- Half of the guide in which the lifting bar of a carton clamp slides. Two identical halves face each other.
- Datum: the bar's axis, with y = 0 where the halves meet; heights z from the carton's top.
- Bar: 50 × 10 mm, 74 mm of vertical travel by hand and hoist.
- Side plates: inner faces at y ±26, with M6 bolts through both at x ±35, z 163.
- End stops: cranks below rise to z 143.4; a cross pin in the bar comes down to z 176.5. The empty clamp, about 13 kg, hangs on the lower one.
- Sheet hoods lie on top at z 176.5, held by M4 screws at x ±37, y ±13. They turn down at x ±48.
- A hold-open plunger, M12 × 1.5 with 20 mm of thread, enters at x 0, z 158, from one side.
- Dust, no lubrication. 600 a year.

The end stops fix the height: from z 143.4 to 176.5 the block itself ends the bar's travel both ways, so no separate stops are needed. It fills the 26 mm from the bar's centre to the side plate and is 90 mm long, 3 mm short of each hood's bend.

Each half has a channel 50.4 mm wide and 5.2 mm deep. Together they leave 0.2 mm round the bar, and both are the same piece. The second half's plunger hole stays empty, which is cheaper than a second part.

Behind the channel 20.8 mm remain, enough for the plunger's 20 mm of thread. The hood's M4 threads are only 6 mm deep, because the M6 bolt holes pass just below.

It is milled from 6061 flat bar and hard anodised, so that a dry steel bar can slide in it.

CAD program (OpenSCAD, mm):

```openscad
// Bar guide.

$fn = 96;

PITCH = 0.7;  // M4
CORE = 3.3;   // M4
CLEAR = 6.6;  // M6
CLAMP_GAP = 52;
CRANK_AT = [104, 97];
CRANK_ARMS = [94, 23];
CRANK_ANGLE = -8;
CRANK_EYE = 9.5;
BAR_PIN_Z = CRANK_AT[1] + CRANK_ARMS[0] * sin(CRANK_ANGLE);
BAR = [50, 10];
BAR_CLOSE = 50;
BAR_PLAY = 0.2;
HOOD_T = 1.5;
HOOD_SCREW = [37, 13];
TOWER = [[50, 178], [58, 147], [88, 147], [130, 115], [130, 67]];  // half of the housing's outline, from its top
BAR_GUIDE_L = 90;
BAR_GUIDE_Z = [round((BAR_PIN_Z + BAR_CLOSE + CRANK_EYE) * 10) / 10, TOWER[0][1] - HOOD_T];
GUIDE_BOLT = [35, 163];
PLUNGER_Z = 158;
INDEX_PLUNGER_D = 12;
eps = 0.01;

// A hole that runs down from the origin.
module bore(d, depth) {
    translate([0, 0, -depth])
        cylinder(d = d, h = depth + eps);
}

// A blind thread, with the tap drill three pitches deeper.
module tapped(d, depth) {
    bore(d, depth);
    bore(CORE, depth + 3 * PITCH);
}

// A hole through the guide from its front face.
module front_bore(x, z, d) {
    translate([x, CLAMP_GAP / 2, z])
        rotate([-90, 0, 0])
            bore(d, CLAMP_GAP / 2 + eps);
}

low = BAR_GUIDE_Z[0];
top = BAR_GUIDE_Z[1];
slot = [BAR[0] + 2 * BAR_PLAY, BAR[1] + 2 * BAR_PLAY];

difference() {
    translate([-BAR_GUIDE_L / 2, 0, low])
        cube([BAR_GUIDE_L, CLAMP_GAP / 2, top - low]);
    translate([-slot[0] / 2, -slot[1] / 2, low - eps])
        cube([slot[0], slot[1], top - low + 2 * eps]);

    for (s = [-1, 1])
        front_bore(s * GUIDE_BOLT[0], GUIDE_BOLT[1], CLEAR);
    front_bore(0, PLUNGER_Z, INDEX_PLUNGER_D);
    for (s = [-1, 1])
        translate([s * HOOD_SCREW[0], HOOD_SCREW[1], top])
            tapped(4, 6);
}
```
